Ties the thin right-hand shell of a landing pod to the pod's frame.

- Datum: pod centreline, and the wing's underside as height 0.
- Post: 25.4 mm square, its front face 212.7 mm ahead of the spar axis. Its centre runs from 36 mm off the centreline at height -965 to 124 mm at -71.
- Inner face of the shell at that station: about 209 mm out at -220, 224 at -430, 228 at -640 and 219 at -850.
- Room: between the keel's top at -965 and the hanger plates at -85. A radio stands 37 mm ahead of the post.
- Load: air pressure of about 50 Pa on the shell.
- Twelve a year; -70 °C; keep it light.

The load is small, so the job is to hold a long, curved edge at the right distance from a leaning post. A flat plate across the pod does that, and 4 mm plywood gives an edge wide enough to glue to the shell.

One side follows the shell's curve. The other covers the full width of the post's front face, so the glue works in shear over the whole height. The plate runs from -955 to -95 mm and so keeps 10 mm clear of both keel and hanger plates. At 4 mm it also stays well clear of the radio.

Five round holes, 143 mm apart, take out the middle. Each is sized to leave about 18 mm of wood toward post and shell, so they shrink upward as the gap narrows. Outline and holes are cut by laser in one go, with no tool for the curve.

The model, in CadQuery:

```python
"""Front former, drawn flat: X runs out from the pod's centreline, Y up from the wing's underside,
and Z forward from the middle of the plate, which stands 214.8 mm ahead of the spar axis."""

import functools
import math
import cadquery as cq

BOND = 0.1
POD_ROWS = [(-7, -640, 1480, 195), (-220, -800, 1460, 213), (-430, -955, 1420, 225), (-640, -1110, 1360, 229),
            (-850, -1265, 1260, 225), (-1000, -1375, 1150, 211), (-1120, -1463, 1020, 186), (-1210, -1529, 885, 153),
            (-1284, -1583, 750, 110)]
POD_RUN_OUT = [(40, -605, 1482, 190), (-1310, -1602, 697, 91)]
POD_FULLNESS = 0.36  # rounds the trailing edge for the hot sheet
POD_TAPER = 0.45
SHELL_T = 1
PLY_T = 4
POST_W = 25.4
CROSS_W = 31.75
POST_Y = 200
POST_FOOT = 36
POST_HEAD = 124
POD_PIN_Z = -55
HANGER_LOW = -85
KEEL_TOP = -964.6


def sin(degrees):
    return math.sin(math.radians(degrees))


def cos(degrees):
    return math.cos(math.radians(degrees))


def tan(degrees):
    return math.tan(math.radians(degrees))


POST_TOP = POD_PIN_Z - CROSS_W / 2
POST_LEAN = math.degrees(math.atan2(POST_HEAD - POST_FOOT, POST_TOP - KEEL_TOP))


def drop_shape(angle, length, half, taper):
    """A point of a streamlined section with its nose at angle 0: (from the middle toward the nose, across)."""
    return length / 2 * cos(angle), half * sin(angle) * (1 + taper * cos(angle)) / math.sqrt(1 + 0.9 * taper**2)


def pod_side(row, out=0.0):
    """One side of the pod's waterline at a row, nose to tail, standing out from the shell's inner face."""
    z, nose, tail, half = row
    angles, points = range(0, 181, 10), []
    stretch = lambda angle: 1 + POD_FULLNESS * sin(angle) ** 2 * sin(angle / 2) ** 8
    rake = 1 + (POD_ROWS[0][2] - tail) / 700  # where the tail runs under, the wall is longer in plan
    for angle in angles:
        here, before, after = (cq.Vector(*drop_shape(a, (tail - nose) * stretch(a), half, POD_TAPER)) for a in (angle, angle - 0.1, angle + 0.1))
        way = (after - before).normalized()
        points.append(cq.Vector(here.y - way.x * out, (nose + tail) / 2 - here.x - way.y * out * (rake if angle > 90 else 1), z))
    ends = [cq.Vector(half * math.radians(1) * (side + POD_TAPER), 0, 0) for side in (1, -1)]
    return cq.Edge.makeSpline(points, tangents=ends, parameters=list(angles), scale=False)


@functools.cache
def pod_skin(wall=SHELL_T, out=0.0):
    """The right side of the pod as it is formed, before it is trimmed."""
    rims = []
    for row in (POD_RUN_OUT[0], *POD_ROWS, POD_RUN_OUT[1]):
        inner, outer = pod_side(row, out), pod_side(row, out + wall)
        rims.append(cq.Wire.assembleEdges([
            inner,
            cq.Edge.makeLine(inner.endPoint(), outer.endPoint()),
            outer,
            cq.Edge.makeLine(outer.startPoint(), inner.startPoint()),
        ]))
    return cq.Solid.makeLoft(rims)


def pod_wall(y, z):
    """How far out the shell's inner face stands from the centreline."""
    ray = cq.Edge.makeLine(cq.Vector(0, y, z), cq.Vector(300, y, z))
    return min(vertex.X for vertex in ray.intersect(pod_skin()).Vertices())


FORMER_Y = POST_Y + POST_W / 2 + BOND + PLY_T / 2
y = -FORMER_Y

levels = [KEEL_TOP + 10 + k * (HANGER_LOW - KEEL_TOP - 20) / 12 for k in range(13)]
post = lambda z: POST_FOOT + (z - KEEL_TOP) * tan(POST_LEAN)
shell = {z: min(pod_wall(y + side * PLY_T / 2, z) for side in (-1, 1)) - BOND / 2 for z in levels}

former = (
    cq.Workplane("XY", origin=(0, 0, -PLY_T / 2))
    .spline([(shell[z], z) for z in levels])
    .lineTo(post(levels[-1]) - POST_W / 2, levels[-1])
    .lineTo(post(levels[0]) - POST_W / 2, levels[0])
    .close()
)
for z in levels[1:-2:2]:
    former = former.moveTo((post(z) + POST_W / 2 + shell[z]) / 2, z).circle(
        round((shell[z] - post(z) - POST_W / 2) / 2 - 18)
    )

result = former.extrude(PLY_T)
```
